Under the lower edge of a pool robot's filter lid, a gap would let the pump draw water past the filter. The seal sits on the straight rim of the floor panel, 2.9 mm thick, with its top at z 76 and its outer face at y 123 (mm, from the robot's centre on the floor), between side frames 322 apart. The lid's edge comes down at y 146 to 147.5, z 81 to 81.6. Just below it a roller's fins sweep a radius of 44.2 about y 172, z 43, and must not be touched. The seal sees chlorinated water and sun, and the lid opens every few days. We need 80,000 a year.

The rim is straight and the section constant, so an extruded EPDM profile, cut to 321 mm, does the job without a mould. EPDM stands chlorine and sun.

A channel grips the rim: its slot is 2.2 wide on a 2.9 wall, so it holds without glue or clips. From the channel a lip 1.5 thick rises outward to y 147.5, where the lid's edge bends it down by up to 1 mm. Suction inside the robot draws the lip against the lid, so it needs little closing force.

Room for the fins sets the tip. The lip tapers to 0.5 there, and when the lid has pressed it down it still passes the fins by about 0.6 mm.

The model, in build123d:

```python
"""Lid seal."""

import math
from build123d import *

FRAME_IN = 161
PANEL_Y = 123
PANEL_TOP = 76
ADD = Mode.ADD
KEEP = Mode.PRIVATE


def spot(axis, u, v, at):
    return Vector(*{"x": (at, u, v), "y": (u, at, v), "z": (u, v, at)}[axis])


def around(corners):
    """Each corner with the directions in and out of it."""
    points = [Vector(u, v) for u, v, _ in corners]
    return [(p, (p - points[k - 1]).normalized(), (points[(k + 1) % len(points)] - p).normalized(), corners[k][2]) for k, p in enumerate(points)]


def grown(corners, by):
    """An anticlockwise outline, offset outward."""
    moved = []
    for p, a, b, r in around(corners):
        q = p + Vector(a.Y + b.Y, -a.X - b.X) * (by / (1 + a.dot(b)))
        moved.append((q.X, q.Y, r and max(r + by * math.copysign(1, a.cross(b).Z), 0.3)))
    return moved


def sketch(axis, corners, at):
    edges, arcs = [], []
    for p, a, b, r in around(corners):
        half = math.acos(max(min(a.dot(b), 1), -1)) / 2
        ends = (p - a * r * math.tan(half), p + (b - a).normalized() * r * (1 / math.cos(half) - 1), p + b * r * math.tan(half)) if r else (p, p)
        arcs.append([spot(axis, q.X, q.Y, at) for q in ends])
    for before, arc in zip([arcs[-1], *arcs], arcs):
        edges.append(Edge.make_line(before[-1], arc[0]))
        if len(arc) == 3:
            edges.append(Edge.make_three_point_arc(*arc))
    return Face(Wire(edges))


def feature(solids, mode):
    if mode != KEEP:
        add(solids, mode=mode)
    return solids[0] if len(solids) == 1 else solids


def blend(axis, *levels, mode=ADD):
    """A ruled loft through (corners, place) levels."""
    return feature(loft([sketch(axis, *level) for level in levels], ruled=True, mode=KEEP).solids(), mode)


def pad(axis, corners, start, end, draft=1, mode=ADD):
    """An extrusion that narrows toward its end by the draft angle."""
    if not draft:
        return feature(extrude(sketch(axis, corners, start), abs(end - start), dir=spot(axis, 0, 0, end - start).normalized(), mode=KEEP).solids(), mode)
    return blend(axis, (corners, start), (grown(corners, -abs(end - start) * math.tan(math.radians(draft))), end), mode=mode)


SEAL_PROFILE = [(PANEL_Y + u, PANEL_TOP + v, 0) for u, v in ((-4.6, -8), (-3.3, -8), (-2.6, -6.5), (-2.6, 0), (-0.4, 0), (-0.5, -6.5), (0.2, -8), (1.5, -8), (1.5, 0), (18, 4.5), (24.5, 5.5), (24.5, 6), (17.8, 6), (1.3, 1.5), (-4.6, 1.5))]

with BuildPart() as seal:
    pad("x", SEAL_PROFILE, -FRAME_IN + 0.5, FRAME_IN - 0.5, 0)

result = seal.part
```
